A small air cylinder stands on this closed end cap, which seals the barrel and takes the piston's return blow. Distances run from the barrel's joint face, positive toward the bracket.

- Barrel 40 mm square, bore 25 mm, mouth 26.4 mm; O-ring 22.5 x 1.5 at the joint.
- Four screws on a 26 mm square: shank 7 mm, 15 mm long, head 12 x 7 mm, not above the end face. The barrel thread is 11 mm deep. The bracket is bolted to M5 threads inside these screws.
- Bracket pin 6 mm, 3 mm high, on the axis.
- A 17 mm buffer lands at +0.5 mm with up to 1.8 kN. The 20 mm boss behind it follows to −1.0 mm at most; the 24.4 mm flange behind the boss then stands at −2.5 mm. A full blow stops 0.15 mm short of that.
- M5 air port at +4.75 mm, face 21.1 mm from the axis; the valve's thread is 5 mm long, and its sealing ring is 9 mm across with a 5.7 mm lip.
- Type 8 switch slots on the other three faces, floor 14.6 mm from the axis.
- Pressure 10 bar, proof 15 bar.
- 6,000 a year.

The blow and the bracket act on opposite faces, so the middle stays solid. The cap is 12.75 mm thick. Its inner recess ends at +0.5 mm and the centring recess is 4 mm deep, which leaves 8.25 mm of 6061-T6 between them.

The recess is 21 mm across, so the 20 mm boss enters with 0.5 mm all round. It is 3 mm deep from the end of the spigot. The spigot ends at −2.5 mm, so the flange stays 0.15 mm clear of it in a full blow.

The blank is cut from an extruded section that already has the switch slots. The spigot, 24.96 mm across and 2.5 mm long, is turned with its O-ring groove at the joint. Corner pockets 7 mm deep bring the screw heads flush, so the cap's face and the heads both meet the bracket.

Air comes through the M5 port, a 2.5 mm cross hole and a 2 mm hole that opens beside the buffer. The centring recess is cut to 6 H9 for the pin.

The model, in FreeCAD:

```python
"""Rear cap."""

import math

import FreeCAD as App
import Part
from FreeCAD import Vector


def tan(degrees):
    return math.tan(math.radians(degrees))


BORE = 25.0
FIT = 0.04  # clearance of running and locating fits, taken off the shaft
LEAD_IN = 0.3
DRILL_POINT = 118
SECTION = 40.0
SCREW_SQUARE = 26.0  # mounting face: 4 x M5 on a 26 mm square
BAND_WIDTH, BAND_RISE = 20.0, 1.5
DIE_RADIUS, LIP_RADIUS = 0.4, 0.25
SLOT_MOUTH, SLOT_WIDTH = 5.3, 6.5  # T-slot for type 8 proximity switches
SLOT_LIP_X, SLOT_FLOOR_X = 18.6, 14.6
SCREW_PLACES = [(sx * SCREW_SQUARE / 2, sy * SCREW_SQUARE / 2) for sx, sy in ((1, 1), (-1, 1), (-1, -1), (1, -1))]
CAP_LENGTH, CAP_EDGE = 12.75, 0.3
CAP_STEP = 0.4  # the caps are smaller than the barrel all round
POCKET_D, POCKET_EDGE = 12.4, 11.4
CAP_HOLE_D = 7.2
SPIGOT_D, SPIGOT_LENGTH = BORE - FIT, 2.5
SPIGOT_GROOVE_D, SPIGOT_GROOVE_WIDTH = 23.0, 1.8
RECESS_D, RECESS_DEPTH = 21.0, 1.5  # air room; BACKING_HEIGHT deepens it to the buffer's landing
RECESS_Z = RECESS_DEPTH - SPIGOT_LENGTH
M5 = 5.0
M5_CORE = 4.2
PORT_FROM_END = 8.0
PORT_MOUTH_D = 5.3  # the countersink stays inside the sealing ring's lip
PORT_Z = CAP_LENGTH - PORT_FROM_END
PORT_FACE = SECTION / 2 + BAND_RISE - CAP_STEP
PORT_THREAD_DEPTH, PORT_DRILL_DEPTH = 6.5, 8.0
CROSS_HOLE_D, CROSS_HOLE_DEPTH = 2.5, 12.2
AIR_HOLE_D, AIR_HOLE_Y = 2.0, -9.3
CENTRING_D, CENTRING_DEPTH = 6.0, 4.0  # rear centring recess 6 H9
BACKING_HEIGHT = 1.5
HEAD_HEIGHT = 7.0
LEDGE_Z = CAP_LENGTH - HEAD_HEIGHT

UP, DOWN, INWARD = Vector(0, 0, 1), Vector(0, 0, -1), Vector(0, 1, 0)


def point_of(d):
    """Length of a twist drill's point."""
    return d / 2 / tan(DRILL_POINT / 2)


def drilled(d, depth, mouth, direction):
    """Drilled hole from its mouth, with its point beyond depth."""
    hole = Part.makeCylinder(d / 2, depth, mouth, direction)
    return hole.fuse(Part.makeCone(d / 2, 0, point_of(d), mouth + direction * depth, direction))


def countersunk(d, mouth_d, depth, mouth, direction):
    """Flat-bottomed hole with a 90 degree countersink."""
    hole = Part.makeCylinder(d / 2, depth, mouth, direction)
    return hole.fuse(Part.makeCone(mouth_d / 2, d / 2, (mouth_d - d) / 2, mouth, direction))


def upright_edges(shape):
    """Edges along the full length of an extrusion."""
    return [e for e in shape.Edges if abs(e.CenterOfMass.z - CAP_LENGTH / 2) < 0.01]


def extrusion_outline(step=0.0):
    """Rounded square with the port band toward -y."""
    half = SECTION / 2 - step
    band = (BAND_WIDTH - step) / 2
    points = [
        (half, half), (-half, half), (-half, -half), (-band, -half),
        (-band, -half - BAND_RISE), (band, -half - BAND_RISE), (band, -half), (half, -half),
    ]
    wire = Part.makePolygon([Vector(x, y, 0) for x, y in points + points[:1]])
    outline = Part.Face(wire).extrude(Vector(0, 0, CAP_LENGTH))
    corners = [e for e in upright_edges(outline) if abs(e.CenterOfMass.x) > BAND_WIDTH / 2]
    outline = outline.makeFillet(half - SCREW_SQUARE / 2, corners)
    corners = [e for e in upright_edges(outline) if abs(e.CenterOfMass.x) < BAND_WIDTH / 2]
    return outline.makeFillet(DIE_RADIUS, corners)


def extrusion_section(step=0.0):
    """A switch slot in each face but that of the ports."""
    section = extrusion_outline(step)
    depth = SLOT_LIP_X - SLOT_FLOOR_X
    slot = Part.makeBox(depth, SLOT_WIDTH, CAP_LENGTH, Vector(SLOT_FLOOR_X, -SLOT_WIDTH / 2, 0))
    mouth = Part.makeBox(2 * depth - 2, SLOT_MOUTH, CAP_LENGTH, Vector(SLOT_FLOOR_X + 1, -SLOT_MOUTH / 2, 0))
    slot = slot.fuse(mouth).removeSplitter()
    for angle in (0, 90, 180):
        section = section.cut(slot.rotated(Vector(0, 0, 0), UP, angle))
    section = section.removeSplitter()

    def slot_corners(lips):
        found = []
        for edge in upright_edges(section):
            x, y = abs(edge.CenterOfMass.x), abs(edge.CenterOfMass.y)
            if min(x, y) < SLOT_WIDTH and (abs(max(x, y) - SLOT_LIP_X) < 0.01) == lips:
                found.append(edge)
        return found

    section = section.makeFillet(DIE_RADIUS, slot_corners(False))
    return section.makeFillet(LIP_RADIUS, slot_corners(True))


def cap_blank():
    """Spigot, corner pockets, port and air holes."""
    cap = extrusion_outline(CAP_STEP)
    cap = cap.makeChamfer(CAP_EDGE, [e for e in cap.Edges if abs(e.CenterOfMass.z - CAP_LENGTH) < 0.01])
    cap = cap.common(extrusion_section(CAP_STEP))

    groove = Part.makeCylinder(SPIGOT_GROOVE_D / 2, SPIGOT_GROOVE_WIDTH, Vector(0, 0, 0), DOWN)
    land = Part.makeCylinder(
        SPIGOT_D / 2, SPIGOT_LENGTH - SPIGOT_GROOVE_WIDTH - LEAD_IN, Vector(0, 0, -SPIGOT_GROOVE_WIDTH), DOWN
    )
    lead_in = Part.makeCone(SPIGOT_D / 2 - LEAD_IN, SPIGOT_D / 2, LEAD_IN, Vector(0, 0, -SPIGOT_LENGTH))
    spigot = groove.fuse(land).fuse(lead_in)
    cap = cap.fuse(spigot).removeSplitter()

    pocket = Part.makeCylinder(POCKET_D / 2, HEAD_HEIGHT, Vector(SCREW_SQUARE / 2, SCREW_SQUARE / 2, LEDGE_Z))
    corner = Part.makeBox(SECTION / 2, SECTION / 2, HEAD_HEIGHT, Vector(POCKET_EDGE, POCKET_EDGE, LEDGE_Z))
    pocket = pocket.fuse(corner).removeSplitter()
    for angle in (0, 90, 180, 270):
        cap = cap.cut(pocket.rotated(Vector(0, 0, 0), UP, angle))
    for x, y in SCREW_PLACES:
        cap = cap.cut(countersunk(CAP_HOLE_D, CAP_HOLE_D + 2 * LEAD_IN, LEDGE_Z, Vector(x, y, LEDGE_Z), DOWN))

    port = Vector(0, -PORT_FACE, PORT_Z)
    cap = cap.cut(countersunk(M5, PORT_MOUTH_D, PORT_THREAD_DEPTH, port, INWARD))
    cap = cap.cut(drilled(M5_CORE, PORT_DRILL_DEPTH, port, INWARD))
    cap = cap.cut(drilled(CROSS_HOLE_D, CROSS_HOLE_DEPTH, port, INWARD))
    cap = cap.cut(drilled(AIR_HOLE_D, PORT_Z - RECESS_Z, Vector(0, AIR_HOLE_Y, RECESS_Z), UP))
    return cap.removeSplitter()


cap = cap_blank()
cap = cap.cut(countersunk(CENTRING_D, CENTRING_D + 2 * LEAD_IN, CENTRING_DEPTH, Vector(0, 0, CAP_LENGTH), DOWN))
cap = cap.cut(Part.makeCylinder(RECESS_D / 2, RECESS_DEPTH + BACKING_HEIGHT, Vector(0, 0, -SPIGOT_LENGTH)))

result = cap.removeSplitter()
Part.show(result)
```
